- Closes the magnet's pocket in a small sliding plunger that works under water in a pool robot. The magnet is neodymium and rusts if water reaches it.
- The plunger is acetal. From its lower end, a bore of 6.72 mm runs 6.6 mm deep, narrowing to 6.6 mm at a step.
- Beyond the step lies the magnet, 6 mm across and 3 mm high, in a 6.15 mm pocket that is 3 mm deep.
- A coil spring of 6 mm outside diameter stands in the same bore and pushes on the plug with 0.7 to 1.4 N.
- It is never opened again.
- 60,000 a year.

Water must stay out for good, and a press fit or an adhesive on acetal can't be trusted with that. I weld the plug all round, so it has to be acetal like the plunger.

The shape is then a plain disc, 7 mm across and 1.5 mm thick. It slides up the bore with a few hundredths of play, and the weld drives it the last 1.5 mm onto the step, which is about 0.2 mm wide. It covers the magnet's pocket and keeps the magnet from falling out.

Its outer face is flat and wider than the spring, so it also serves as the spring's seat. The spring's 1.4 N pushes it onto the step, not off it, so the weld has only to seal. One degree of taper lets the disc leave its mould and helps it into the bore, narrow end first.

The weld sets the diameter. A disc of 6.6 mm would have play all round and only a flat land of 0.2 mm on the step, so an ultrasonic weld would find no interference to melt and couldn't be trusted to seal. At 7 mm the disc is too wide for the end of the bore, and nearly 0.2 mm a side melts there as it is driven home.

This asks two changes of the plunger's designer. The bore must grow to 7.1 mm at its narrowest, except for the last 1.5 mm before the step, which stays at 6.6 mm; the disc doesn't enter a bore of 6.72 mm. The magnet's pocket must become 3.2 mm deep, because a magnet may be 0.1 mm over its height and would then hold the disc off the step.

The model, in FreeCAD:

```python
"""Magnet plug."""

import FreeCAD as App
import Part
from FreeCAD import Vector
from math import radians, tan

DRAFT = 1
PLUG_D = 7  # the plunger's bore ends in 1.5 mm at 6.6 across, where the disc's edge melts
PLUG_T = 1.5


def peg(d, z0, z1, angle=DRAFT):
    """A boss or core pin that is d across at z0 and narrows toward z1."""
    direction = Vector(0, 0, z1 - z0)
    height = abs(z1 - z0)
    return Part.makeCone(d / 2, d / 2 - height * tan(radians(angle)), height, Vector(0, 0, z0), direction)


def make_magnet_plug():
    """Welded all round into the end of the plunger's bore, it keeps the water from the magnet.

    The origin is in the middle of its outer face, on which the spring pushes; z points toward the magnet.
    """
    return peg(PLUG_D, 0, PLUG_T)


result = make_magnet_plug()
Part.show(result)
```
